A drone's fuel tank needs a floor between two 4 mm bulkheads that stand 336 mm apart. Measured forward from the rear bulkhead and out from the centreline, the tank is 228 mm wide with a flat base 184 mm wide, and its 62 mm sump hangs 20 mm below that base, centred at 65 mm. Two 25 mm straps pass under the floor at 120 and 252 mm, and two 6 mm beams run lengthwise beneath it at 62 mm either side. Tank and petrol weigh 14 kg and see 3.8 g, about 520 N; petrol may drip on it, and 60 are needed a year.

The beams carry the 520 N from bulkhead to bulkhead, so the floor only has to spread the tank's weight onto them. A flat 4 mm plywood plate does that, and laser cutting gives outline, tenons and openings in one go without a tool. Left bare, though, it would soak up dripped petrol and hold the vapour, so it gets two coats of petrol-proof epoxy varnish, cut edges included. They go on once the floor is bonded in, so that the glue grips bare wood, and while its underside can still be reached.

I make it 176 mm wide, which keeps it under the flat of the tank's base and clear of the rounded edges. Two 30 mm tenons at each end pass through the bulkheads and locate it for bonding.

Three openings, 104 mm wide, take out about 43 % of the plate. They leave a 36 mm strip along each side, right over the beams, and two 28 mm cross lands where the 25 mm straps lie. The rear opening runs from 16 to 106 mm, so the sump hangs through it clear of the edges. Corners have a 14 mm radius to avoid starting cracks.

The part in build123d (millimetres):

```python
"""Tank floor: x runs across from the centreline, y forward; the rear bulkhead's front face lies at y = -86, the floor's underside at z = 0."""

from build123d import *

FLOOR_T = 4
BULKHEAD_T = 4
TENON = 30
REAR_BULKHEAD = -90
MAIN_BULKHEAD = 250
TANK = (228, 324, 262)
TANK_R = 22
TANK_BAY = (REAR_BULKHEAD + BULKHEAD_T, MAIN_BULKHEAD)
TANK_Y = sum(TANK_BAY) / 2


def rounded(x, y, radius):
    """A rectangle between limits, with round corners."""
    with BuildSketch() as sketch:
        with Locations((sum(x) / 2, sum(y) / 2)):
            RectangleRounded(abs(x[1] - x[0]), abs(y[1] - y[0]), radius)
    return sketch.sketch


TENON_X = (-40, 40)


def floor_outline(half, y0, y1, tenon=BULKHEAD_T):
    """A plate that fills the gap between two frames, with two tenons at each end that pass through them."""
    with BuildSketch() as outline:
        with Locations((0, (y0 + y1) / 2)):
            Rectangle(2 * half, y1 - y0)
            with Locations(*[(x, 0) for x in TENON_X]):
                Rectangle(TENON, y1 - y0 + 2 * tenon)
    return outline.sketch


with BuildPart() as floor:
    with BuildSketch():
        add(floor_outline(TANK[0] / 2 - TANK_R - FLOOR_T, *TANK_BAY))
        for y in ((-152, -62), (-34, 70), (98, 152)):  # between the straps; the sump hangs in the first
            add(rounded((-52, 52), [TANK_Y + v for v in y], 14), mode=Mode.SUBTRACT)
    extrude(amount=FLOOR_T)

result = floor.part  # plywood; once bonded in, it gets two coats of petrol-proof epoxy varnish, cut edges too
```
